A 160 g camera looks ahead and down from the top of a robot's mast and needs both a mount and shade from sun and rain. The mast is a tube 90 mm wide and 60 mm deep that leans forward 26°. Take the middle of its top end as datum. The mast has M4 threads in both sides, 30 and 75 mm down its axis, whose flat heads stand 1 mm proud. The camera is 92 mm wide, 40 mm deep and 30 mm high; its centre belongs 85 mm ahead of the datum and 32 mm below, dipped 30°. Each of its ends has two M4 threads, 10 mm either side of centre along its depth. Twelve a year.

The mast over its rivet nuts and the camera are both 92 mm wide, so one channel can hold them. I fold 2 mm aluminium sheet into a roof with two cheeks, 92 mm inside. Four screws through the cheeks grip the mast and four hold the camera at its 30° dip. The holes are laser-cut in the flat, so no adjustment is needed.

The roof starts 38 mm ahead of the datum, where it clears the mast's end, and runs to 175 mm, about 73 mm past the camera's face. Behind it the cheeks continue alone on both sides of the mast. Their lower front edge rises towards the tip, so they leave the camera's line of sight some 16 mm ahead of its face.

Two bends and one outline suit twelve a year without tooling. The piece is tumbled and powder coated.

The model, in build123d:

```python
"""Visor."""

from functools import cache
from build123d import *

X = Vector(1, 0, 0)
Z = Vector(0, 0, 1)
UP = (Align.CENTER, Align.CENTER, Align.MIN)
BOTH = (-1, 1)
CLEAR = {3: 3.4, 4: 4.5, 5: 5.5, 6: 6.6, 8: 9, 10: 11}
BEAM, BEAM_Z = (80, 100, 4), 675
BEAM_TOP = BEAM_Z + BEAM[1] / 2
MAST_Y = 660
MAST_LEAN = 26
MAST_PAD = (170, 60, 10)
MAST_FOOT = (170, 100, 8)
VISOR_AT, VISOR_DROP, VISOR_REACH = (940, 1318), 76, 175
VISOR_SCREWS = (565, 610)  # along the mast
ROW_CAMERA, ROW_CAMERA_AT, ROW_CAMERA_DIP = (92, 40, 30), (85, -32), 30


def on(at, way, x=None):
    """The place at a point whose z points along way."""
    return Plane(origin=Vector(at), z_dir=way, x_dir=x).location


def boss(d, length, way, *spots, mode=Mode.ADD):
    with Locations(*[on(at, way) for at in spots]):
        Cylinder(d / 2, length, align=UP, mode=mode)


def bore(d, depth, way, *spots):
    boss(d, depth, way, *spots, mode=Mode.SUBTRACT)


def prism(plane, points, amount, r=0, mode=Mode.ADD, both=False):
    """A polygon, its corners rounded by r, extruded along the plane's normal."""
    with BuildSketch(plane) as outline:
        Polygon(*points, align=None)
        if r:
            fillet(outline.vertices(), r)
    extrude(outline.sketch, amount=amount, dir=plane.z_dir, both=both, mode=mode)


def folded(plane, points, t, width, r=None):
    """Bent sheet, seen along its bends: one face follows the points, the metal lies to their left."""
    line = [Vector(p) for p in points]
    normals = [Z.cross(b - a).normalized() for a, b in zip(line, line[1:])]
    pairs = list(zip([normals[0], *normals], [*normals, normals[-1]]))
    other = [p + (a + b) * (t / (1 + a.dot(b))) for p, (a, b) in zip(line, pairs)]
    with BuildSketch(plane) as section:
        Polygon(*line, *other[::-1], align=None)
        for p, q, (a, b) in list(zip(line, other, pairs))[1:-1]:
            outside, inside = (p, q) if a.cross(b).Z > 0 else (q, p)
            fillet(section.vertices().sort_by_distance(inside)[0], r or t)
            fillet(section.vertices().sort_by_distance(outside)[0], (r or t) + t)
    extrude(section.sketch, amount=width / 2, both=True)


MAST_PLACE = Pos(0, MAST_Y, BEAM_TOP + MAST_PAD[2] + MAST_FOOT[2]) * Rot(-MAST_LEAN, 0, 0)
ROW_CAMERA_PLACE = Pos(0, *ROW_CAMERA_AT) * Rot(-ROW_CAMERA_DIP, 0, 0)  # in the visor


@cache
def make_visor():
    """Shades the row camera; its origin is where its top meets the mast's axis."""
    half = ROW_CAMERA[0] / 2 + 2
    with BuildPart() as visor:
        folded(Plane.XZ, [(half, -VISOR_DROP), (half, 0), (-half, 0), (-half, -VISOR_DROP)], 2, 2 * VISOR_REACH)
        prism(Plane.YZ, [(-65, -VISOR_DROP), (70, -VISOR_DROP), (VISOR_REACH, -16), (VISOR_REACH, 1), (38, 1), (38, -10), (-27, -10)], half, mode=Mode.INTERSECT, both=True)
        bore(CLEAR[4], 2 * half, X, *[(MAST_PLACE * Pos(-half, 0, u)).position - Vector(0, *VISOR_AT) for u in VISOR_SCREWS])
        bore(CLEAR[4], 2 * half, X, *[(ROW_CAMERA_PLACE * Pos(-half, s * 10, 0)).position for s in BOTH])
    return visor.part


result = make_visor()
```
